This part carries a 25 kg servo motor on its machine and holds the front bearing. Positions are from the shaft axis and the mounting face.

- Machine: IEC FF165, 130 j6 pilot, four M10 bolts on a 165 mm circle at 45 degrees. Only the pilot may stand proud of the face.
- Motor housing: its front face is 14 mm behind; bore 128.5 mm; M5 threads at (±64.7, ±42) and (±42, ±64.7). The joint is sealed with 2 mm cord.
- Bearing 72 x 17 mm, from 13 to 30 mm behind the face, in a steel bush of 80.12 mm outside diameter.
- A retaining plate behind the bearing, on four M4 screws, 93 mm circle, at 45 degrees.
- Shaft: 32 mm in diameter in front of the face, 35 mm behind it. Its circlip turns in front of the bearing, from 11.5 to 13 mm behind the face and within 45 mm diameter.
- A 35 x 52 x 7 mm shaft seal may be added later.
- Loads: 1,040 N radial 40 mm in front of the face, 660 N forward, 81 Nm.
- Up to 125 °C. 3,000 a year, shared with other motor lengths.

The part joins a square bolt pattern to a round bearing seat, so a casting saves most of the cutting. At this volume, with the die shared across the range, gravity die casting in A356 pays. Faces, pilot, spigot and seats are turned from both sides.

The eight housing screws sit in pockets 9 mm deep. That leaves 5 mm of metal under each head and keeps an M5 head 4 mm below the mounting face. The pockets open to the front, so the die forms them in a straight pull.

Between hub and rim the web is only 4.5 mm thick, and eight ribs behind it carry the bearing load outward. The bush seat is 80 mm, which gives 0.12 mm of interference; some of it is left at 125 °C. The bearing's outer ring rests on a shoulder that takes the 660 N pull.

The seal seat is bored 52 mm wide and 7.3 mm deep now, so adding the seal needs no rework. The spigot is 7 mm long, with a groove whose floor lies 1.55 mm inside the housing's bore, which squeezes the cord by about 22%.

The part in FreeCAD (millimetres):

```python
"""Front flange."""

import math

import FreeCAD as App
import Part
from FreeCAD import Vector

FLANGE_SQUARE = 143.5
FLANGE_T = 14
BOLT_CIRCLE = 165
BOLT_HOLE = 12
PILOT_D, PILOT_H = 130, 3.1
AXIS_HEIGHT = FLANGE_SQUARE / 2
BOLT_XY = BOLT_CIRCLE / 2 * math.cos(math.radians(45))
POCKET_DEPTH = 9
FACE_RECESS, FLANGE_WEB = 7.5, 4.5
SEAL_SEAT_D, SEAL_SEAT_L, SEAL_BOSS_Z = 52, 7.3, -1  # for the optional shaft seal DIN 3760 35 x 52 x 7, behind the shaft's shoulder
SEAL_SEAT_Z = SEAL_BOSS_Z - SEAL_SEAT_L
LIP_BORE, LIP_Z = 36, -10.5
GATE_FLAT_W, GATE_FLAT_Y = 40, 0.4 - AXIS_HEIGHT  # on the underside, where the feeder is milled off
RIB_SCREW = (64.7, 42)
FRONT_SEAT_D = 128.5
SPIGOT_L, SPIGOT_BORE, SPIGOT_PLAY = 7, 120, 0.04
SEAL_GROOVE_AT, SEAL_GROOVE_W, SEAL_GROOVE_DEPTH = 2, 2.7, 1.55
LEAD_IN = 0.5
STOCK = 1
FRONT_BEARING = (35, 72, 17)
FRONT_BEARING_Z = -30
FRONT_BUSH_D = 80
RETAINER_CIRCLE = 93
RETAINER_NIP = 0.2  # the outer ring stands proud of its boss, so that the retainer clamps it
FRONT_SHOULDER_Z = FRONT_BEARING_Z + FRONT_BEARING[2]
FRONT_BOSS_Z = FRONT_BEARING_Z + RETAINER_NIP
COARSE = {2.5: 0.45, 3: 0.5, 4: 0.7, 5: 0.8, 8: 1.25, 12: 1.75}
RETAINER_TAP = (4, 9, 10.5)
CLEARANCE = {2.5: 2.9, 3: 3.4, 4: 4.5, 5: 5.5}
DRILL_POINT = 140
ORIGIN, X_AXIS, Z_AXIS = Vector(0, 0, 0), Vector(1, 0, 0), Vector(0, 0, 1)


def polar(radius, degrees):
    return radius * math.cos(math.radians(degrees)), radius * math.sin(math.radians(degrees))


def eight(spot):
    """A spot and its images in the axes and diagonals, counter-clockwise."""
    a, b = spot
    return [(a, b), (b, a), (-b, a), (-a, b), (-a, -b), (-b, -a), (b, -a), (a, -b)]


def four(half):
    return [(half, half), (-half, half), (-half, -half), (half, -half)]


def profile(corners, z=0):
    """A closed wire at height z through corners (x, y) or (x, y, radius)."""
    points, runs = [Vector(c[0], c[1], z) for c in corners], []
    for k, here in enumerate(points):
        radius = corners[k][2] if len(corners[k]) > 2 else 0
        if not radius:
            runs.append([here])
            continue
        back = (points[k - 1] - here).normalize()
        on = (points[(k + 1) % len(points)] - here).normalize()
        half = back.getAngle(on) / 2
        reach, sag = radius / math.tan(half), radius / math.sin(half) - radius
        runs.append([here + back * reach, here + (back + on).normalize() * sag, here + on * reach])
    edges = []
    for run, following in zip(runs, runs[1:] + runs[:1]):
        if len(run) > 1:
            edges.append(Part.Arc(*run).toShape())
        edges.append(Part.LineSegment(run[-1], following[0]).toShape())
    return Part.Wire(edges)


def grown(corners, amount):
    """Counter-clockwise corners, with every side moved outward by amount."""
    moved = []
    for k, (x, y, *radius) in enumerate(corners):
        before, after = corners[k - 1], corners[(k + 1) % len(corners)]
        a = Vector(x - before[0], y - before[1], 0).normalize()
        b = Vector(after[0] - x, after[1] - y, 0).normalize()
        shift = amount / (1 + a.dot(b))
        turn = 1 if a.cross(b).z > 0 else -1
        moved.append((x + (a.y + b.y) * shift, y - (a.x + b.x) * shift, *[r + turn * amount for r in radius]))
    return moved


def drafted(corners, z, height, taper):
    """A prism on counter-clockwise corners that narrows by taper degrees from z on."""
    end = grown(corners, -abs(height) * math.tan(math.radians(taper)))
    return Part.makeLoft([profile(corners, z), profile(end, z + height)], True, True)


def revolved(corners):
    """A half section (radius, z), revolved about z."""
    section = Part.Face(profile(corners)).rotated(ORIGIN, X_AXIS, 90)
    return section.revolve(ORIGIN, Z_AXIS, 360)


def point_of(diameter):
    return diameter / 2 / math.tan(math.radians(DRILL_POINT / 2))


def tapped(thread, depth, full):
    """A blind tapped hole that runs up from z = 0."""
    core = round((thread - COARSE[thread]) * 20) / 20
    return revolved([(0, 0), (thread / 2, 0), (thread / 2, depth), (core / 2, depth), (core / 2, full), (0, full + point_of(core))])


def spigot_cut(face, way, seat):
    """What is turned off round a spigot that stands on the face at z = face and points way along z."""
    r, root = (seat - SPIGOT_PLAY) / 2, seat / 2 - SEAL_GROOVE_DEPTH
    far = SEAL_GROOVE_AT + SEAL_GROOVE_W
    corners = [(105, 0), (r, 0), (r, SEAL_GROOVE_AT), (root, SEAL_GROOVE_AT), (root, far), (r, far), (r, SPIGOT_L - LEAD_IN),
               (r - LEAD_IN, SPIGOT_L), (SPIGOT_BORE / 2 - 2, SPIGOT_L), (SPIGOT_BORE / 2 - 2, SPIGOT_L + 2), (105, SPIGOT_L + 2)]
    return revolved([(x, face + way * z) for x, z in corners])


RETAINER_SPOTS = [polar(RETAINER_CIRCLE / 2, 45 + 90 * k) for k in range(4)]
FLANGE_PARTING = -FLANGE_T - STOCK


def screw_pocket():
    """The pocket of one flange screw, open to the edge."""
    x, y = RIB_SCREW
    return [(75, 19), (66.5, y - 5.5, 1.5), (x - 5.3, y - 5, 4.5), (x - 5.3, y + 5.5, 4.5), (70, y + 6.2, 2), (75, y + 10)]


def flange_casting():
    """Gravity die casting, with its middle still shut."""
    top, web, shoulder = PILOT_H + STOCK, -FACE_RECESS - FLANGE_WEB, FRONT_BEARING[1] / 2 - 3.5
    seat, spigot, boss_end = FRONT_BUSH_D / 2, FRONT_SEAT_D / 2 + STOCK, FRONT_BOSS_Z - STOCK
    seal, inner, spigot_end = SEAL_SEAT_D / 2, SPIGOT_BORE / 2, FLANGE_PARTING - SPIGOT_L
    square = [(x, y, AXIS_HEIGHT - BOLT_XY) for x, y in four(AXIS_HEIGHT)]
    casting = drafted(square, FLANGE_PARTING, FLANGE_T + 2 * STOCK, 1.3)
    casting = casting.cut(Part.makeCylinder(inner + 2, 60, Vector(0, 0, -30)))
    # Hub: seal boss, recessed face, pilot, spigot and bearing boss
    hub = revolved([
        (0, SEAL_SEAT_Z + STOCK), (seal - STOCK - 0.4, SEAL_SEAT_Z + STOCK, 1.5), (seal - STOCK, SEAL_BOSS_Z + STOCK), (seal + 4.5, SEAL_BOSS_Z + STOCK, 0.8),
        (seal + 5, -FACE_RECESS, 2), (inner - 0.5, -FACE_RECESS, 2), (inner, top), (PILOT_D / 2 + STOCK, top),
        (PILOT_D / 2 + STOCK + 0.2, STOCK, 1.5), (PILOT_D / 2 + 4, STOCK), (spigot + 3, FLANGE_PARTING), (spigot + 0.3, FLANGE_PARTING, 1.5),
        (spigot, spigot_end), (inner, spigot_end), (inner - 0.8, web, 2), (seat + 5.4, web, 2), (seat + 4.5, boss_end), (seat - STOCK, boss_end),
        (seat - STOCK - 0.8, FRONT_SHOULDER_Z - STOCK, 1.5), (shoulder, FRONT_SHOULDER_Z - STOCK), (shoulder - 0.3, LIP_Z, 2), (0, LIP_Z)])
    casting = casting.fuse(hub).removeSplitter()
    middle, half = (seat + inner + 4) / 2, (inner - seat - 1) / 2
    rib = drafted([(middle - half, -1.8), (middle + half, -1.8), (middle + half, 1.8), (middle - half, 1.8)], web + 1, -7, 3)
    ribs = [rib.rotated(ORIGIN, Z_AXIS, 45 * k) for k in range(8)]
    casting = casting.multiFuse(ribs).removeSplitter()
    # bosses of the retainer's screws
    bosses = [Part.makeCone(4.5, 5.3, web + 1 - boss_end, Vector(x, y, boss_end)) for x, y in RETAINER_SPOTS]
    casting = casting.multiFuse(bosses).removeSplitter()
    pocket, pockets = screw_pocket(), []
    for corners in (pocket[::-1], [(c[1], c[0], *c[2:]) for c in pocket]):
        cutter = drafted(corners, -POCKET_DEPTH, POCKET_DEPTH + STOCK + 0.5, -3.2)
        pockets += [cutter.rotated(ORIGIN, Z_AXIS, 90 * k) for k in range(4)]
    casting = casting.cut(pockets)
    # cored bolt holes
    cores = [Part.makeCone(BOLT_HOLE / 2 - STOCK - 0.7, BOLT_HOLE / 2 - STOCK, FLANGE_T + 2 * STOCK, Vector(x, y, FLANGE_PARTING))
             for x, y in four(BOLT_XY)]
    return casting.cut(cores)


pilot, seal, seat, lip = PILOT_D / 2, SEAL_SEAT_D / 2, FRONT_BUSH_D / 2, LIP_BORE / 2
flange = flange_casting()
flange = flange.cut(revolved([  # mounting face, pilot, seal seat, shaft passage and the seat of the bearing's bush
    (105, 0), (pilot, 0), (pilot, PILOT_H - LEAD_IN), (pilot - LEAD_IN, PILOT_H), (seal + 8, PILOT_H), (seal + 8, SEAL_BOSS_Z),
    (seal + LEAD_IN, SEAL_BOSS_Z), (seal, SEAL_BOSS_Z - LEAD_IN), (seal, SEAL_SEAT_Z), (lip, SEAL_SEAT_Z), (lip, FRONT_SHOULDER_Z), (seat, FRONT_SHOULDER_Z),
    (seat, FRONT_BOSS_Z + LEAD_IN), (seat + LEAD_IN, FRONT_BOSS_Z), (55, FRONT_BOSS_Z), (55, -35), (0, -35),
    (0, 6), (105, 6)]))
flange = flange.cut(spigot_cut(-FLANGE_T, -1, FRONT_SEAT_D))
flange = flange.cut(Part.makeBox(GATE_FLAT_W, 2, 40, Vector(-GATE_FLAT_W / 2, GATE_FLAT_Y - 2, -20)))
holes = [Part.makeCylinder(BOLT_HOLE / 2, 40, Vector(x, y, -20)) for x, y in four(BOLT_XY)]
holes += [Part.makeCylinder(CLEARANCE[5] / 2, 40, Vector(x, y, -20)) for x, y in eight(RIB_SCREW)]
holes += [tapped(*RETAINER_TAP).translated(Vector(x, y, FRONT_BOSS_Z)) for x, y in RETAINER_SPOTS]
flange = flange.cut(holes)

result = flange.removeSplitter()
Part.show(result)
```
